- Clamps the outer rings of a ball screw's bearing pair, and is the floor on which a rubber end stop stands.
- Datum: screw axis, z = 0 on the upper face of the bearings. Outer ring 28 mm in diameter; the turning inner ring is about 17 mm.
- The housing is 38 mm square and its top lies at z = −0.4. It has M3 threads at x, y = ±14.5, each of which pulls with 1.3 kN.
- The 16 mm screw passes through the middle.
- The end stop is a ring, 19 × 28 mm, glued on top. A 7 kg carriage at 1,390 mm/s may strike it and is stopped in about 7 mm.
- One per robot, 300 robots a year; indoors, near grease.

The cap must press on the bearing and span a 0.4 mm gap at its corners, so it works in bending. The screws stand 20.5 mm from the axis and the ring's edge 14 mm. Each corner therefore sees 1,300 N × 6.5 mm over a section about 25 mm wide. At 4 mm thick that is about 130 MPa; at 3 mm it would be about 225 MPa, close to the 235 MPa at which S235 yields.

The section across the middle is weaker, since the centre hole leaves only 18.6 mm of its width. On each side of it two screws pull at 14.5 mm, and the ring bears at 9.9 mm at best. That makes 2,600 N × 4.6 mm, or about 240 MPa at 4 mm thick. If the ring bears evenly round its edge, the mean is only 8.9 mm; that makes 2,600 N × 5.6 mm, or about 290 MPa. In S235 the cap would therefore start to yield beside the hole when its screws are tightened, so it is made of S355, which yields at 355 MPa.

A flat plate does the job: laser-cut from 4 mm S355 and zinc-plated. It is 37.6 mm square, just inside the housing, with 3 mm corners and four 3.4 mm holes.

The centre hole is 19 mm. It clears the screw and the inner ring, and matches the end stop's bore. The stop therefore stands right over the outer rings. The carriage brings 6.8 J, about 1 kN on average. Even 4 kN would press the plate with only 12 MPa.

The model, in build123d:

```python
"""Screw cap."""

import math
from functools import cache
from build123d import *

TOWER_BACK = 203
SEAM_BAR_T = 6
SCREW_X = 228
SCREW_CAP_T = 4
CUT = Mode.SUBTRACT
CLEAR = {3: 3.4, 4: 4.5, 5: 5.5, 6: 6.6, 8: 9, 10: 11}
SINK = {3: 6.5, 4: 7.5, 5: 9, 6: 10.5}
DOWNWARD = (Align.CENTER, Align.CENTER, Align.MAX)


def corners(dx, dy, x=0, y=0):
    return [(x + i * dx, y + j * dy) for i, j in ((1, 1), (-1, 1), (-1, -1), (1, -1))]


def above(points, z):
    return [Pos(x, y, z) for x, y in points]


def path(points, closed=False):
    """Lines through (x, y) or (x, y, radius) corners."""
    spots, runs = [Vector(p[0], p[1]) for p in points], []
    for i, point in enumerate(points):
        here = spots[i]
        if len(point) < 3:
            runs.append((here, None, here))
            continue
        back, ahead = (spots[i - 1] - here).normalized(), (spots[(i + 1) % len(spots)] - here).normalized()
        half = math.radians(back.get_angle(ahead)) / 2
        leg = point[2] / math.tan(half)
        runs.append((here + back * leg, here + (back + ahead).normalized() * (point[2] / math.sin(half) - point[2]), here + ahead * leg))
    edges = []
    for i, (start, middle, end) in enumerate(runs):
        if middle is not None:
            edges.append(Edge.make_three_point_arc(start, middle, end))
        following = runs[(i + 1) % len(runs)][0]
        if (closed or i < len(runs) - 1) and (following - end).length > 1e-6:
            edges.append(Edge.make_line(end, following))
    return edges


def polygon(points):
    return Face(Wire(path(points, closed=True)))


def oblong(x0, x1, y0, y1, r=0):
    return polygon([(x, y, r) if r else (x, y) for x, y in ((x0, y0), (x1, y0), (x1, y1), (x0, y1))])


def square(size, r=0, x=0, y=0):
    return oblong(x - size / 2, x + size / 2, y - size / 2, y + size / 2, r)


def layer(sketch, start, end, mode=Mode.ADD, plane=Plane.XY):
    """Extrudes one outline, or several, between two levels."""
    faces = sketch if isinstance(sketch, list) else [sketch]
    extrude([plane.offset(start) * face for face in faces], amount=end - start, dir=plane.z_dir, mode=mode)


def bore(places, d, depth):
    with Locations(*places):
        Cylinder(d / 2, depth, align=DOWNWARD, mode=CUT)


def clear(places, m, depth, sunk=0):
    """A screw's clearance hole, with a counterbore if it is sunk."""
    bore(places, CLEAR[m], depth)
    if sunk:
        bore(places, SINK[m], sunk)


MIDDLE = [(0, 0)]
SCREW_CAP_BOLTS = corners(14.5, 14.5)
HOUSING_W = 2 * (SCREW_X - TOWER_BACK - SEAM_BAR_T)


@cache
def make_screw_cap():
    with BuildPart() as cap:  # of S355, since S235 would yield beside the centre hole
        layer(square(HOUSING_W - 0.4, 3), 0, SCREW_CAP_T)
        bore(above(MIDDLE, SCREW_CAP_T), 19, SCREW_CAP_T)
        clear(above(SCREW_CAP_BOLTS, SCREW_CAP_T), 3, SCREW_CAP_T)
    return cap.part


result = make_screw_cap()
```
